- Closes the rear box of a robot's base and carries its plugs; batteries and a circuit board sit on its inner side.
- Datum: the panel's middle. The base has an opening about 164 wide and 135 high, a flat face around it, 185 mm high, about 216 mm wide at the bottom and 204 mm near the top, M6 threads at x ±92 and y −65, 0 and 65, and a 2 mm gasket.
- Size 24B connector, for the motors' 400 V: window 112 × 35, M4 screws at 130 × 32 mm. Size 10B: window 65 × 35, screws at 83 × 32 mm. Locking levers are 57 mm wide and reach 16 mm past the screws; fingers must get between them.
- Inside: three battery packs, 70 × 18 mm, each on two M3 screws 62 mm apart; a board of 80 × 56 mm on four M3 spacers at 70 × 46 mm.
- Dusty hall; plugs are pulled by hand. 200 a year.

All fittings share one flat sheet, so the panel comes off with its electrics still mounted. It is laser-cut S235, 204 × 164 × 4 mm. Four millimetres give the connectors' M4 screws a full diameter of thread, and the M3 screws more, so no loose nuts lie inside.

The large connector sits 47 mm below the middle and the small one 48 mm above. That leaves 95 − 57 = 38 mm between their levers for fingers. The small one is also moved 24 mm sideways, which frees the space beside it for the board, set upright. Both connectors' levers then end about 81 mm from the middle, clear of the M6 heads that begin at 87 mm. The three battery packs lie between the windows.

Six screws press the gasket, though not evenly: they stand 65 mm apart up the sides but 184 mm apart across the top and bottom, where the panel can bow. The gasket must therefore be soft cellular rubber, which needs little force. Round each screw it needs a hole for a steel M6 washer, 12 mm wide and 1.6 mm thick, which stops the panel there; otherwise the tightened screws would crush the rubber.

The panel is tumbled and painted. Paint and gasket part it from the base, and its large connector carries 400 V: a chafed core could make it live under the hand that pulls the plugs. So it has an earth of its own, an M5 thread at x 74, y 0, from which a 4 mm² wire runs to that connector's earth terminal. The thread, and a spot 12 mm wide round it on the inner side, are masked from the paint. A lug 10 mm wide lies there 4 mm from the battery packs and 3 mm inside the base's opening. With its toothed washer it is 2 mm thick, so an M5 × 6 screw fills the thread and ends flush outside, where fingers reach between the levers.

The part in build123d (millimetres):

```python
"""Connector panel."""

import math
from dataclasses import dataclass, field, replace
from build123d import *

R18, R14, R38, G1 = 9.73, 13.16, 16.66, 33.25  # pipe threads R1/8, R1/4, R3/8, G1
PITCH = {3: 0.5, 4: 0.7, 5: 0.8, 6: 1, 8: 1.25, 10: 1.5, 12: 1.75, 16: 2, 20: 2.5, R18: 0.907, R14: 1.337, R38: 1.337, G1: 2.309}
TAP_DRILL = {3: 2.5, 4: 3.3, 5: 4.2, 6: 5, 8: 6.8, 10: 8.5, 12: 10.2, 16: 14, 20: 17.5, R18: 8.8, R14: 11.8, R38: 15.25, G1: 31}
CLEARANCE = {3: 3.4, 4: 4.5, 5: 5.5, 6: 6.6, 8: 9, 10: 11, 12: 13.5, 16: 17.5, 20: 22}
COUNTERBORE = {4: 8, 5: 10, 6: 11, 8: 15, 10: 18, 12: 20, 16: 26, 20: 36}
EDGE_BREAK = 0.3  # of the cut edges that a hand or a cable meets


def face(way, x=0, y=0, z=0):
    """The plane through a point that looks along a named axis."""
    out = Vector(*(float(way[1] == axis) for axis in "XYZ")) * (1 if way[0] == "+" else -1)
    return Plane((x, y, z), (0, 1, 0) if way[1] == "X" else (1, 0, 0), out)


def row(count, pitch, middle=0):
    return [middle + pitch * (k - (count - 1) / 2) for k in range(count)]


def grid(us, vs):
    return [(u, v) for u in us for v in vs]


def oblong(u0, u1, v0, v1, radius=0):
    return [(u0, v0, radius), (u1, v0, radius), (u1, v1, radius), (u0, v1, radius)]


def centred(length, width, radius=0):
    return oblong(-length / 2, length / 2, -width / 2, width / 2, radius)


@dataclass
class Holes:
    """Round cuts down from a mouth. kind: through, tap, ream, flat (a flat floor) or seat (a finished bore)."""
    mouth: Plane
    spots: list
    d: float
    depth: float
    kind: str = "through"
    thread: float = 0  # tapped depth; the whole depth in a through hole
    core: float = 0  # diameter that is open already
    lead: float = 0
    slope: int = 45  # of the lead-in, from the axis
    fine: float = 0  # pitch, where it isn't the usual one

    @property
    def pitch(self):
        return self.fine or PITCH[self.d]

    @property
    def tap_drill(self):
        return self.d - self.fine if self.fine else TAP_DRILL[self.d]

    def at(self, place):
        return replace(self, mouth=Plane(place * self.mouth.location))

    @property
    def facing(self):
        """The same holes in the piece that lies on the mouth."""
        return replace(self, mouth=Plane(self.mouth.origin, self.mouth.x_dir, -self.mouth.z_dir), spots=[(u, -v) for u, v in self.spots])

    def places(self, frame=Location()):
        return [frame * self.mouth.location * Pos(u, v) for u, v in self.spots]


@dataclass
class Flat:
    """A milled floor with a rounded outline, and the height of metal over it."""
    floor: Plane
    corners: list
    depth: float


@dataclass
class Screws:
    """A pattern of screws; the joint face looks toward their heads.
    All are of grade 12.9 and are set by torque in medium thread locker.
    On or in aluminium they get less: M4 2, M5 4, M6 7 and M8 24 N m. An M8 then pulls 17 kN, which is 150 MPa under its washer."""
    joint: Plane
    spots: list
    size: int
    length: int
    grip: float
    sunk: float = 0  # depth of the counterbores
    wall: float = 0  # thickness, where the thread goes right through
    washer: float = 0

    def at(self, place):
        return replace(self, joint=Plane(place * self.joint.location))

    def places(self, *frames):
        return [place * Pos(Z=self.washer) for frame in frames or [Location()] for place in self.clear.places(frame)]

    @property
    def clear(self):
        return Holes(self.joint.offset(self.grip), self.spots, CLEARANCE[self.size], self.grip)

    @property
    def sinks(self):
        return Holes(self.joint.offset(self.grip + self.sunk), self.spots, COUNTERBORE[self.size], self.sunk, "flat")

    @property
    def tapped(self):
        thread = self.wall or self.length - self.grip - self.washer + 2 * PITCH[self.size]
        return Holes(self.joint, self.spots, self.size, self.wall or thread + 2 * PITCH[self.size], "tap", thread)


@dataclass
class Sheet:
    """Plate on a plane, by its outside sizes. flanges: {edge: (1 up or -1 down, outline along and over that edge)}."""
    plane: Plane
    t: float
    corners: list
    flanges: dict = field(default_factory=dict)
    windows: list = ()
    holes: list = ()
    deburred: bool = False

    @property
    def radius(self):
        return 1.5 * self.t

    def edge(self, k):
        """Start, direction, outward direction and length of an edge."""
        a, b = (Vector(self.corners[i % len(self.corners)][:2]) for i in (k, k + 1))
        along = (b - a).normalized()
        return a, along, Vector(along.Y, -along.X), (b - a).length

    @property
    def web(self):
        """The corners of what stays flat."""
        corners = [list(corner) for corner in self.corners]
        for k in self.flanges:
            back = self.edge(k)[2] * (self.radius + self.t)
            for corner in corners[k], corners[(k + 1) % len(corners)]:
                corner[:2] = corner[0] - back.X, corner[1] - back.Y
        return corners


@dataclass
class Socket:
    """A heavy-duty connector, EN 175301-801, along x on a panel of 4 mm whose inner face is z = 0."""
    size: str
    pitch: int  # of its screws
    glands: tuple  # on top of its hood; with none there, the hood has one at its +x end

    @property
    def screws(self):
        return Screws(face("-Z", z=-4), grid(row(2, self.pitch), row(2, 32)), 4, 8, 4, wall=4)

    def window(self, place):
        return [(*tuple((place * Pos(u, v)).position)[:2], radius) for u, v, radius in centred(self.pitch - 18, 35, 3)]


PANEL_X = -330
PANEL_Z, PANEL_GAP = 97, 1.6  # the gap holds a gasket of 2 mm
PANEL_SCREWS = Screws(face("-X", PANEL_X, 0, PANEL_Z), grid((-92, 92), (-65, 0, 65)), 6, 16, 4 + PANEL_GAP)
PANEL_AT = face("+X", PANEL_X - PANEL_GAP, 0, PANEL_Z).location
LARGE_SOCKET, SMALL_SOCKET = Socket("24B", 130, (-25, 25)), Socket("10B", 83, (0,))
PANEL_SOCKETS = [(LARGE_SOCKET, Pos(0, -47)), (SMALL_SOCKET, Pos(24, 48))]  # the arm's power, signals; 38 mm of finger room between their levers
BATTERY_PLACES, BOARD_PLACE = [Pos(30, v) * Rot(Z=90) for v in row(3, 20)], Pos(-50, 22) * Rot(Z=90)
BATTERY_SCREWS = Screws(Plane.XY, grid([0], (-31, 31)), 3, 6, 2, wall=4)
BOARD_THICK = 1.6
BOARD_SCREWS = Screws(Plane.XY, grid((-35, 35), (-23, 23)), 3, 6, BOARD_THICK)
SPACER_THREADS = Holes(Plane(BOARD_PLACE), BOARD_SCREWS.spots, 3, 4, "tap", 4)
PANEL_EARTH = Screws(Plane.XY, [(74, 0)], 5, 6, 2, wall=4)  # through a lug, on a spot 12 mm wide that is left bare
PANEL = Sheet(face("+Z", z=-4), 4, centred(204, 164, 8), windows=[socket.window(place) for socket, place in PANEL_SOCKETS],
              holes=[PANEL_SCREWS.clear.at(PANEL_AT.inverse()), SPACER_THREADS, *(socket.screws.tapped.at(place) for socket, place in PANEL_SOCKETS),
                     *(BATTERY_SCREWS.tapped.at(place) for place in BATTERY_PLACES), PANEL_EARTH.tapped])


def path_of(corners):
    """Round a polygon of (u, v) or (u, v, radius): each point, with the radius of the arc that ends there (+ turns left)."""
    path = []
    for before, corner, after in zip(corners[-1:] + corners[:-1], corners, corners[1:] + corners[:1]):
        here, radius = Vector(corner[:2]), corner[2] if len(corner) > 2 else 0
        back, ahead = ((Vector(other[:2]) - here).normalized() for other in (before, after))
        reach = radius / math.tan(math.radians(back.get_angle(ahead)) / 2)
        path.append((here + back * reach, 0))
        if radius:
            path.append((here + ahead * reach, math.copysign(radius, ahead.cross(back).Z)))
    return [(point, radius) for (last, _), (point, radius) in zip(path[-1:] + path[:-1], path) if (point - last).length > 1e-6]


def outline(corners, plane=Plane.XY):
    """The sketch of a rounded polygon."""
    path, edges = path_of(corners), []
    for (a, _), (b, radius) in zip(path[-1:] + path[:-1], path):
        if radius:
            chord = b - a
            bulge = math.copysign(abs(radius) - math.sqrt(max(radius ** 2 - chord.length ** 2 / 4, 0)), radius)
            edges.append(Edge.make_three_point_arc(a, (a + b) / 2 + Vector(chord.Y, -chord.X).normalized() * bulge, b))
        else:
            edges.append(Edge.make_line(a, b))
    return plane * Face(Wire(edges))


def prism(corners, plane, height, mode=Mode.ADD):
    extrude(outline(corners, plane), height, dir=plane.z_dir, mode=mode)


def spun(points, plane=Plane.XY):
    """The solid of a half section of (diameter, height) or (diameter, height, radius) about a plane's normal."""
    half = outline([(d / 2, *rest) for d, *rest in points], Plane(plane.origin, plane.x_dir, -plane.y_dir))
    return Solid.revolve(half, 360, Axis(plane.origin, plane.z_dir))


def hole_section(holes):
    d, depth = holes.d, holes.depth
    if holes.kind == "ream" or holes.kind == "tap" and holes.thread < depth:
        pilot, full, depth = (holes.tap_drill, holes.thread, depth) if holes.kind == "tap" else (d - 0.2, depth, depth + 1)
        return [(0, 0), (d, 0), (d, -full), (pilot, -full), (pilot, -depth), (0, -depth - pilot / 2 * math.tan(math.radians(20)))]
    mouth = [(d + 2 * holes.lead, 0), (d, -holes.lead / math.tan(math.radians(holes.slope)))] if holes.lead else [(d, 0)]
    return [(0, 0), *mouth, (d, -depth), (0, -depth)]


def cut(*features):
    """Takes machined features out of the piece being built."""
    for feature in features:
        if isinstance(feature, Flat):
            prism(feature.corners, feature.floor, feature.depth, Mode.SUBTRACT)
        else:
            add([spun(hole_section(feature), Plane(place)) for place in feature.places()], mode=Mode.SUBTRACT)


def is_square(edge, sides):
    """Whether two of the sides meet in this edge at a right angle."""
    normals = [side.normal_at(edge @ 0.5) for side in sides if edge in side.edges()]
    return abs(normals[0].dot(normals[-1])) < 0.01


sheet = PANEL

setback = sheet.radius + sheet.t
with BuildPart() as piece:
    prism(sheet.web, sheet.plane, sheet.t)
    for k, (way, points) in sheet.flanges.items():
        start, along, out, length = sheet.edge(k)
        corner = start + Vector(0, 0, 0 if way > 0 else sheet.t)
        wall = Plane(sheet.plane.location * Plane(corner, along, out * way).location)
        across = Plane(sheet.plane.location * Plane(corner, -out, along * way).location)
        prism([(0, setback), *points, (length, setback)], wall, -way * sheet.t)
        prism([(0, setback), (0, 0, setback), (setback, 0), (setback, sheet.t), (sheet.t, sheet.t, sheet.radius), (sheet.t, setback)],
              across, way * length)
    for window in sheet.windows:
        prism(window, sheet.plane, sheet.t, Mode.SUBTRACT)
    if sheet.deburred:
        chamfer([edge for edge in piece.edges() if abs(edge.length - sheet.t) > 0.01 and is_square(edge, piece.faces())], EDGE_BREAK)
    cut(*sheet.holes)

result = piece.part
```
